The spindle of a spin coater runs at up to 3300 rpm in two ball bearings, and a spacer must keep their inner rings apart. A nut at the lower end clamps lower ring, spacer and upper ring against a shoulder of the shaft. The facing ends of the rings are 125 mm apart; each ring is 25 mm inside and 33.6 mm outside. Between them the shaft is 25.01 mm in diameter for the first 4 mm from either ring and slightly thinner in the middle. The housing round it has a 44 mm bore and stands still, as do the outer rings, which a spring washer preloads with 180 N. If the shaft seal above fails, water or developer may get in. One goes into each machine, 20 a year.

With the inner rings clamped solid over a fixed distance, the nut can be tightened fully and none of its force reaches the balls. Without a spacer the nut would push the lower ring upward and load the balls itself.

It is a plain tube in 316, 125 mm long, turned because 20 a year need nothing more. Stainless steel won't rust onto the shaft if the seal leaks. Both ends are faced square, since a tilted end would cock a bearing ring and bend the shaft.

The bore is 25.1 mm: it slides over the shaft, yet can lie only 0.045 mm off centre. At 3300 rpm its 0.26 kg then pulls with 0.26 × 0.000045 × 346² = 1.4 N, which is harmless.

The outside is 31 mm. That is 1.3 mm a side inside the rings' 33.6, so it presses on the inner rings alone, and it turns 6.5 mm clear of the housing.

CAD program (build123d, mm):

```python
"""Bearing spacer."""

from build123d import *

SPINDLE_BEARING, SPINDLE_BEARING_Z = (25, 52, 15, 33.6), (518, 658)  # 6205: bore, outside, width, inner ring
SPACER_Z = (SPINDLE_BEARING_Z[0] + SPINDLE_BEARING[2], SPINDLE_BEARING_Z[1])


def size(limits):
    return limits[1] - limits[0]


CUT = Mode.SUBTRACT
outside = 31
inside = SPINDLE_BEARING[0] + 0.1
length = size(SPACER_Z)

with BuildPart() as piece:
    with BuildSketch():
        Circle(outside / 2)
        Circle(inside / 2, mode=CUT)
    extrude(amount=length)

result = piece.part
```
